- Three of these hold a robot claw's frame below its mounting disc, 120° apart on a radius of 39 mm.
- The disc's underside and the frame's upper face are 55 mm apart and must be parallel.
- Above, an M3 × 8 screw comes through the 3 mm disc. Below, an M3 × 14 screw comes through 8 mm of frame.
- The frame offers a lug 10 mm wide at each post.
- Worst load: the leg pushes the claw sideways against a rock with 22 N, shared by the three.
- Sandy surroundings, and the posts are exposed.
- The technician must be able to hold a post still while tightening its screws.
- 27 a year.

A spanner has to hold the post, so hexagon bar does the job without milling flats. It is sawn, then faced to 55 mm, drilled and tapped from each end. Stainless 303 machines well and needs no coating that sand could wear off.

The bar is 5 mm across flats, half the lug's width. An M3 thread leaves 1 mm of wall at the flats, which is the weakest section. With 22/3 = 7.3 N on each post, held at both ends, the bending there is 7.3 × 27.5 = 200 N mm. That gives 200 × 2.9/33.6 = 17 MPa, far below the steel's strength.

The threads are 8 mm deep. The upper screw engages 5 mm and the lower one 6 mm, so neither reaches the end of its thread. A small countersink at each mouth keeps the end faces flat against disc and frame.

The part in build123d (millimetres):

```python
"""Cage post."""

from functools import cache
from build123d import *

M3 = 3
M3_CORE = 2.5
POST_AF = 5
POST_LENGTH = 55
POST_THREAD = 8


@cache
def make_cage_post():
    with BuildPart() as post:
        with BuildSketch():
            RegularPolygon(POST_AF / 2, 6, major_radius=False)
        extrude(amount=POST_LENGTH)
        with Locations(Plane.XY.offset(POST_LENGTH), Plane.XY.rotated((180, 0, 0))):
            CounterSinkHole(M3 / 2, M3 / 2 + 0.15, POST_THREAD, 90)
            Hole(M3_CORE / 2, POST_THREAD + 2)
    return post.part


result = make_cage_post()
```
